A drone's camera ball is carried from both sides by two ears, and this part joins the ears to the roll motor behind the ball. Measured from the ball's centre, the motor's face is 46 mm back, with four M2.5 threads on a 22 mm circle and an 8 mm hollow shaft; the ears' pads face backward, 30 mm back, each with two screw holes 39 mm out to the side and 5.5 mm above and below the centre. The ball is 36 mm in radius at its middle and turns freely in front; two 1.6 mm leads, plugs fitted, run from the shaft to one ear, and enter it by a 4 mm hole in its pad, 46 mm out at the centre's height. The roll stops at 48° either way, where the part's top meets a 12 mm wide lug over the motor; the lug's underside is 23.1 mm above the centre, and its front end 41 mm back. About 0.25 kg hangs on it at up to 35 m/s², and 50 are made a year.

The ball fills the space between motor and ears, so the part bows round it. The hollow face leaves 1.5 mm to the ball at the middle, and 8.5 mm of material remains there up to the motor.

It is printed flat in ASA, with the bow drawn in each layer, so the arms bend along the layers and not across them. The load is small: 0.25 kg x 35 m/s² x 46 mm = 0.40 N m at the motor's face. A height of 22 mm carries it, and gives room for the motor's screws on their 22 mm circle. It also sets the roll's stop: the top, 11 mm above the centre, meets the lug at 48°.

The motor's screws go in from the ball's side, with their heads sunk so that the ball clears them. Those for the ears go in from behind, through 5 mm of material.

The leads already have their plugs. An 8.5 mm hole passes these at the shaft, and the leads are then pressed through a 1.4 mm slit into a 4 mm channel that runs along one arm to its ear. Printed flat, the slit's upper lip starts in mid-air, so the slit needs support, which is picked out from the ball's side before the leads go in.

The part in CadQuery (millimetres):

```python
"""Roll bridge."""

import cadquery as cq

CLEAR = {2.2: 2.6, 2.5: 2.9, 3: 3.4, 4: 4.5}  # clearance holes
ROLL_Y = 46
TILT_X = 27
ROLL_MOTOR = (35, 16, 22)
TILT_MOTOR = (28, 14, 19)
BALL_R = 36
EAR_PAD, BRIDGE_T, BRIDGE_SCREWS = 30, 5, [(39, -5.5), (39, 5.5)]
WAY_D = 4
LAY_W = 1.4
PLUG_HOLE = 8.5


def bent_way(points, radius):
    return cq.Workplane(obj=cq.Wire.makePolygon([cq.Vector(*p) for p in points]).fillet(radius))


TILT_BACK = TILT_X + TILT_MOTOR[1]
BRIDGE_WAY = [(0, ROLL_Y + 8, 0), (0, ROLL_Y - 5, 0), (-20, ROLL_Y - 7, 0), (-TILT_BACK - 5, EAR_PAD + 4, 0), (-TILT_BACK - 5, 0, 0), (-TILT_X, 0, 0)]
WAY_BEND = 5
BRIDGE_HALF = 11

end, top = TILT_BACK + 9, EAR_PAD + BRIDGE_T + 2
bridge = (
    cq.Workplane("XY")
    .moveTo(-32, EAR_PAD)
    .threePointArc((0, BALL_R + 1.5), (32, EAR_PAD))
    .lineTo(end, EAR_PAD)
    .lineTo(end, top - 1)
    .lineTo(end - 3, top + 1)
    .lineTo(17, ROLL_Y)
    .lineTo(-17, ROLL_Y)
    .lineTo(3 - end, top + 1)
    .lineTo(-end, top - 1)
    .lineTo(-end, EAR_PAD)
    .close()
    .extrude(BRIDGE_HALF, both=True)
)

way = bent_way(BRIDGE_WAY[:4] + [(BRIDGE_WAY[3][0], EAR_PAD - 8, 0)], WAY_BEND)
tunnel = cq.Workplane("XZ", origin=BRIDGE_WAY[0]).circle(WAY_D / 2).sweep(way)
slit = (
    cq.Workplane("XY")
    .polyline([*[p[:2] for p in BRIDGE_WAY[1:-1]], (0, 0)])
    .close()
    .extrude(LAY_W / 2, both=True)
)
bridge = bridge.cut(tunnel).cut(slit)

bridge = (
    bridge.copyWorkplane(cq.Workplane("XZ", origin=(0, BALL_R - 1, 0)))
    .hole(PLUG_HOLE)
    .polarArray(ROLL_MOTOR[2] / 2, 45, 360, 4)
    .cboreHole(CLEAR[2.5], 5.2, ROLL_Y - 5 - BALL_R + 1, 12)
)
bridge = (
    bridge.copyWorkplane(cq.Workplane("ZX", origin=(0, ROLL_Y, 0)))
    .pushPoints([(z, s * x) for s in (-1, 1) for x, z in BRIDGE_SCREWS])
    .cboreHole(CLEAR[2.2], 4.8, ROLL_Y - EAR_PAD - BRIDGE_T, ROLL_Y - EAR_PAD)
)

result = bridge
```
